Each wheel of a skid-steer rover needs a part that carries it in two bearings and takes its torque from a gearmotor. Heights run outward along the axle from the tyre's middle plane, in mm.

- Bearings 12 x 21 x 5 lie at -5 to 0 and 9 to 14, with a sleeve between their inner rings, which are 14.9 outside. Their housing ends at 15.5.
- The motor's 6 mm shaft has a flat, 5.4 across, from -4 to 8. The gearbox's boss ends at -8.
- The wheel seats at 25, on a 10.2 hole, with four M4 screws on a 20 circle whose tips reach 17.
- The wheel must not pull off the bearings.
- Torque: 2.1 N m peak, reversing, at 76 rpm.
- Shock: 540 N radially at height 0.
- Wet grit is about. 400 a year.

The shock should go into the bearings and only torque into the motor, so the hub is a stub axle with a D-shaped bore. It is turned from 7075 bar, with journal and pilot in one chucking so that the wheel runs true; then the bore is broached and the threads are cut.

The 12.01 mm journal is a light press fit in the inner rings. A 14.4 mm shoulder touches only the outer bearing's inner ring, and a circlip groove behind the other bearing stops the hub pulling out.

Beside the outer bearing the section is 12 mm with a 7 mm hole: 540 x 14 / 150 mm³ = 50 MPa. The flat engages over about 11 mm; its peak pressure is 3 x 2,100 / (11 x 1.8²) = 177 MPa, against a yield near 500 MPa.

The 28 mm flange is 8.5 mm thick, enough for the M4 screws' 8 mm of thread, and clears the housing by 1 mm. The 7 mm hole in front lets the broach run out.

The model, in CadQuery:

```python
"""Wheel hub. A stub axle in the two bearings; the gearmotor's shaft only turns it."""

import math
import cadquery as cq

LEAD_IN = 0.5
SHAFT_D = 6
SHAFT_FLAT = 5.4
BOSS_L = 6
POD_END = -15
RECESS_DEPTH = 1
MOTOR_FACE = POD_END + RECESS_DEPTH
BEARING_BORE = 12
BEARING_W = 5
BEARING_ZS = (-5, 9)
JOURNAL_D = BEARING_BORE + 0.01
INNER_SHOULDER_D = 14.4
SEAT_END = BEARING_ZS[1] + BEARING_W
TUBE_END = SEAT_END + 1.5
GROOVE_D = 11.5
GROOVE_W = 1.1
GROOVE_END = BEARING_ZS[0] - 0.1
HUB_START, HUB_BACK, HUB_FACE, HUB_D, HUB_PILOT_D, HUB_PILOT_L = MOTOR_FACE + BOSS_L + 0.5, TUBE_END + 1, 25, 28, 10, 3
HUB_BORE = SHAFT_D + 0.02
HUB_FLAT = SHAFT_FLAT - SHAFT_D / 2 + 0.01
ENTRY_D, ENTRY_END, RELIEF_D, RELIEF_START = 6.5, -3.2, 7, 9  # drilled before and behind the D-bore
WHEEL_PCD = 20

HUB_END = HUB_FACE + HUB_PILOT_L
HUB_PROFILE = [(JOURNAL_D / 2 - 0.3, HUB_START), (JOURNAL_D / 2, HUB_START + 0.3), (JOURNAL_D / 2, SEAT_END), (INNER_SHOULDER_D / 2, SEAT_END),
               (INNER_SHOULDER_D / 2, HUB_BACK), (HUB_D / 2 - LEAD_IN, HUB_BACK), (HUB_D / 2, HUB_BACK + LEAD_IN), (HUB_D / 2, HUB_FACE - LEAD_IN),
               (HUB_D / 2 - LEAD_IN, HUB_FACE), (HUB_PILOT_D / 2, HUB_FACE), (HUB_PILOT_D / 2, HUB_END - LEAD_IN), (HUB_PILOT_D / 2 - LEAD_IN, HUB_END)]


def drill_point(d):
    """The length of a 118 degree point."""
    return d / 2 / math.tan(math.radians(59))


def d_bore():
    half_flat = math.sqrt((HUB_BORE / 2) ** 2 - HUB_FLAT ** 2)
    return (
        cq.Workplane("XY")
        .moveTo(HUB_FLAT, half_flat)
        .threePointArc((-HUB_BORE / 2, 0), (HUB_FLAT, -half_flat))
        .close()
        .extrude(HUB_END, both=True)
    )


groove = (
    cq.Workplane("XY", origin=(0, 0, GROOVE_END - GROOVE_W))
    .circle(HUB_D / 2)
    .circle(GROOVE_D / 2)
    .extrude(GROOVE_W)
)

hub = (
    cq.Workplane("XZ")
    .polyline([(ENTRY_D / 2 + LEAD_IN, HUB_START), *HUB_PROFILE, (RELIEF_D / 2, HUB_END), (RELIEF_D / 2, RELIEF_START),
               (0, RELIEF_START - drill_point(RELIEF_D)), (0, ENTRY_END + drill_point(ENTRY_D)),
               (ENTRY_D / 2, ENTRY_END), (ENTRY_D / 2, HUB_START + LEAD_IN)])
    .close()
    .revolve(360, (0, 0, 0), (0, 1, 0))
    .cut(d_bore())
    .cut(groove)
    .copyWorkplane(cq.Workplane("XY", origin=(0, 0, HUB_FACE)))
    .polarArray(WHEEL_PCD / 2, 0, 360, 4)
    .hole(4)
)

result = hub
```
